This door covers the control bay at one end of a transporter and is also its operating panel. Measure x from the opening's centreline and heights from the floor.

The opening runs from x = −307 to 307 and from 144 to 510, in 3 mm skin. An 8 mm wall behind it leaves x = ±275 free for whatever sticks through. Two hinges have their pins at x = −306, at heights 198 and 448; each takes two M4 screws, 12 mm from the pin and 12 above and below the hinge's middle. For the nuts of these screws the wall is also cut away at each hinge, from x = −301 to −245 and 22 above and below its middle. A quarter-turn lock needs a 22.5 mm hole at (250, 327).

It must carry a 7 inch touchscreen (204 × 145 bezel, 170 × 115 body, M3 threads at ±93 and ±64), five 22 mm operators with legends 31 wide that reach 32 above centre, and three 22 mm service sockets. One per vehicle, 20 a year.

With 20 a year and 18 holes and cut-outs, a flat laser-cut sheet is the cheapest panel: every change is a change of file. It is 3 mm DC01, flush with the skin, 610 × 362 mm, with a 2 mm gap all round.

The screen sits on the hinge side, centred at (−92, 333), in a 172 × 117 cut-out that gives its body 1 mm on each side. The operators stand to its right in two rows, 60 mm apart. A lower legend then ends 12.5 mm below the upper operator's 31 mm ring. Columns are 65 mm apart.

The three sockets lie below the operators at height 279, so that plugged-in leads hang clear of the buttons. All of these stay inside the free ±275. Everything is held by screws or nuts behind the sheet, so the door needs no threads of its own.

CAD program (FreeCAD, mm):

```python
"""Control door."""

import FreeCAD as App
import Part
from FreeCAD import Vector

SKIN = 3
DOOR_LOW, DOOR_TOP, DOOR_GAP = 146, 508, 2
END_DOOR = 305
HINGE_ROWS = (198, 448)
HINGE_SCREW = 12
LOCK_IN, LOCK_HEIGHT = 55, 327
PANEL_HOLE = 22.5
SCREEN_AT = (-92, 333)
SCREEN_CUT = (170, 115)
SCREEN_SCREW = (93, 64)
KEY_AT, START_AT, RESET_AT, MODE_AT = (65, 391), (130, 391), (195, 391), ((65, 331), (130, 331))
SERVICE_SOCKETS = ((65, 279), (110, 279), (165, 279))


def both(*values):
    return [sign * v for v in values for sign in (-1, 1)]


def grid(xs, ys):
    return [(x, y) for x in xs for y in ys]


def around(centre, dx, dy):
    return grid((centre[0] - dx, centre[0] + dx), (centre[1] - dy, centre[1] + dy))


def blank(x0, x1, y0, y1, radius):
    """A rectangular plate given by its edges, with rounded corners."""
    plate = Part.makeBox(x1 - x0, y1 - y0, SKIN, Vector(x0, y0, 0))
    corners = [e for e in plate.Edges if abs(e.CenterOfMass.z - SKIN / 2) < 1e-6]
    return plate.makeFillet(radius, corners)


def holes(diameter, points):
    """Round holes. A hole at a screw's major diameter is tapped."""
    return [Part.makeCylinder(diameter / 2, SKIN, Vector(x, y, 0)) for x, y in points]


def hinge_screws(door, side):
    """side: -1 the leaves on the body, 1 the leaves on the door."""
    return [(-door - DOOR_GAP / 2 + side * HINGE_SCREW, row + dy) for row in HINGE_ROWS for dy in both(HINGE_SCREW)]


def door_leaf(door):
    leaf = blank(-door, door, DOOR_LOW, DOOR_TOP, 2)
    return leaf.cut(holes(4.5, hinge_screws(door, 1)) + holes(PANEL_HOLE, [(door - LOCK_IN, LOCK_HEIGHT)]))


def make_control_door():
    leaf = door_leaf(END_DOOR)
    x, y = SCREEN_AT
    dx, dy = SCREEN_CUT[0] / 2 + 1, SCREEN_CUT[1] / 2 + 1
    cuts = [blank(x - dx, x + dx, y - dy, y + dy, 2)]
    cuts += holes(3.4, around(SCREEN_AT, *SCREEN_SCREW))
    cuts += holes(PANEL_HOLE, [KEY_AT, START_AT, RESET_AT, *MODE_AT, *SERVICE_SOCKETS])
    return leaf.cut(cuts)


result = make_control_door()
Part.show(result)
```
